A child opens this door in a toy drone's belly with one finger to take out the cell. Datum: front edge of the opening y = 0, outer belly face z = 0, z up into the toy; mm.
- Opening 23.2 wide, y 0 to 47.6.
- Rear rim: two pockets at x = ±8, each 3.8 wide, floor at z = 1.1, reaching to y = 48.9.
- Front: a slot 8.4 wide runs forward to y = −3.3. The rim there has its upper face at z = 2.3, with free height above to z = 9.9.
- The cell, 8 × 20 × 38 and 10.3 g, lies on the door against a wall at y = 45.2, and needs air.
- A connector 12 wide lies in front of the cell, y 2.1 to 6.1, and must not be crushed by it.
- In a flat fall the cell pushes down with 32 N, and the door must stay shut.
- 100,000 a year.

The 32 N push decides the section. A plain 1.1 mm ABS plate held at its ends would bow about 8 mm (5FL³/384EI with E = 2,200 MPa) and pull out of its catch. Two ribs, 1.1 mm wide and 2.2 mm high, therefore run along the outside, since the cell takes up the inside. Six vents lie between and beside them.

Two tongues reach 1.3 mm past the rear edge into the pockets, and the door swings on them. At the front a U-shaped spring is folded up into the free height, which gives it length to bend. Its barbs rest 0.7 mm over the rim. The tab hangs 3.4 mm below the belly, with a small lip so that the finger that pushes it back can also draw the door down.

Two stops on the inside leave 39 mm for the cell and keep it off the connector. The door is injection moulded with the latch in one piece.

The model, in CadQuery:

```python
"""Battery door, drawn in the toy's coordinates: the brief's datum lies at y = 15.4, z = 30.8, and z points up into the toy."""

import math
import cadquery as cq

WALL = 1.1
DRAFT, RIB_DRAFT = 1, 0.7
PLAY = 0.2  # between mouldings
CELL_L = 38
CELL_Y = 41.3
CELL_PLAY = 1
BAY_HALF = 10.7
BAY_Y = (16.7, 60.6)
BELLY_Z = 30.8
DOOR_Z = BELLY_Z + WALL
DOOR_HALF, DOOR_Y = 11.4, (15.6, 62.8)
TONGUE_X, TONGUE_W, TONGUE_L = 8, 3, 1.3
LATCH_W, LATCH_T, LATCH_TOP_Z, LATCH_TAB_Z = 8, 1.25, 40.4, 27.4
LATCH_LIP, LATCH_LIP_W = 0.9, 3
KEEPER_Y = 12.1
LATCH_CATCH = 0.7
DOOR_VENT, DOOR_VENT_PITCH = (11, 1.6), 5.5
DOOR_RIB_H = 2.2  # two ribs keep the cell from bowing the door out of its latch in a hard landing
FRAME_TOP_Z = 33.1


def latch_sides():
    """The latch's width, drafted upward from the tip of its tab."""
    front, rear, top = KEEPER_Y - 2, BAY_Y[0] + 1, LATCH_TOP_Z + 0.3
    low = LATCH_W / 2
    high = low - (top - LATCH_TAB_Z) * math.tan(math.radians(RIB_DRAFT))
    return (
        cq.Workplane("XZ", origin=(0, rear, 0))
        .polyline([(-low, LATCH_TAB_Z), (low, LATCH_TAB_Z), (high, top), (-high, top)])
        .close()
        .extrude(rear - front)
    )


def latch_outline(barbed):
    """The U-spring in y and z. Its sides carry a barb that rests on the frame, its middle ends in a lip for the finger."""
    root, face, top, tip = BAY_Y[0], KEEPER_Y + PLAY, LATCH_TOP_Z, LATCH_TAB_Z
    if barbed:
        barb = KEEPER_Y - LATCH_CATCH
        front = [(barb, FRAME_TOP_Z + 0.5), (barb, FRAME_TOP_Z), (face, FRAME_TOP_Z), (face + 0.07, tip)]
    else:
        front = [(face, tip + 1.2), (face - LATCH_LIP, tip + 0.9), (face - LATCH_LIP, tip)]
    inside = [(face + LATCH_T, tip), (face + LATCH_T + 0.1, FRAME_TOP_Z), (face + LATCH_T + 0.6, top - LATCH_T), (root - LATCH_T - 0.15, top - LATCH_T), (root - LATCH_T - 0.03, BELLY_Z)]
    return [(root, BELLY_Z), (root - 0.12, top), (face + 0.65, top), (face + 0.15, FRAME_TOP_Z + 2.4), *front, *inside]


def door_rib():
    """It runs under the door from the latch's root to the rear edge, and slopes out at both ends."""
    front, rear = DOOR_Y
    top, bottom = BELLY_Z + WALL / 2, BELLY_Z - DOOR_RIB_H
    root = WALL / 2
    tip = root - DOOR_RIB_H * math.tan(math.radians(DRAFT))
    section = [
        (-1.5 * WALL, top), (-1.5 * WALL, BELLY_Z), (-root, BELLY_Z), (-tip, bottom),
        (tip, bottom), (root, BELLY_Z), (1.5 * WALL, BELLY_Z), (1.5 * WALL, top),
    ]
    rib = (
        cq.Workplane("XZ", origin=(0, front, 0))
        .polyline(section)
        .close()
        .extrude(front - rear)
        .edges(cq.selectors.BoxSelector((-1, front, BELLY_Z - 0.1), (1, rear, BELLY_Z + 0.1)))
        .fillet(WALL / 2)
        .faces("<Z")
        .edges("|Y")
        .fillet(0.3)
    )
    high = DOOR_RIB_H + PLAY
    slopes = (
        cq.Workplane("YZ")
        .polyline([
            (front + PLAY, BELLY_Z),
            (front + PLAY + high, BELLY_Z - high),
            (rear - PLAY - high, BELLY_Z - high),
            (rear - PLAY, BELLY_Z),
        ])
        .close()
        .extrude(2 * WALL, both=True)
    )
    return rib.intersect(slopes)


latch_side = (
    cq.Workplane("YZ", origin=(LATCH_LIP_W / 2, 0, 0))
    .polyline(latch_outline(True))
    .close()
    .extrude(LATCH_W)
)
latch_middle = (
    cq.Workplane("YZ")
    .polyline(latch_outline(False))
    .close()
    .extrude(LATCH_LIP_W / 2, both=True)
)
latch = latch_middle.union(latch_side).union(latch_side.mirror("YZ")).intersect(latch_sides())

door = (
    cq.Workplane("XY", origin=(0, sum(DOOR_Y) / 2, BELLY_Z))
    .box(2 * DOOR_HALF, DOOR_Y[1] - DOOR_Y[0], WALL, centered=(True, True, False))
    .edges("|Z")
    .fillet(0.6)
)
# Two tongues on which it swings; their ramps clear the cell
for s in (1, -1):
    tongue = (
        cq.Workplane("YZ", origin=(s * TONGUE_X, DOOR_Y[1], DOOR_Z))
        .polyline([(-TONGUE_L, 0), (TONGUE_L, 0), (TONGUE_L, 1), (-0.4, 1)])
        .close()
        .extrude(TONGUE_W / 2, both=True)
    )
    door = door.union(tongue)
# The latch hangs free under the nose: a finger pushes its tab back and draws the door down by the lip
door = door.union(latch)
# Stiffening ribs between the vents
for s in (1, -1):
    door = door.union(door_rib().translate((s * DOOR_VENT_PITCH / 2, 0, 0)))
# Ribs that keep the cell off the connector
cell_ribs = (
    cq.Workplane("XY", origin=(0, BAY_Y[1] - CELL_L - CELL_PLAY - WALL / 2, DOOR_Z))
    .pushPoints([(s * (BAY_HALF - 2.2), 0) for s in (1, -1)])
    .rect(3, WALL)
    .extrude(1.2)
)
door = door.union(cell_ribs)
vents = (
    cq.Workplane("XY", origin=(0, CELL_Y, DOOR_Z))
    .rarray(DOOR_VENT_PITCH, DOOR_VENT[0] + 3, 3, 2)
    .slot2D(*DOOR_VENT, 90)
    .extrude(-WALL)
)
door = door.cut(vents)

result = door
```
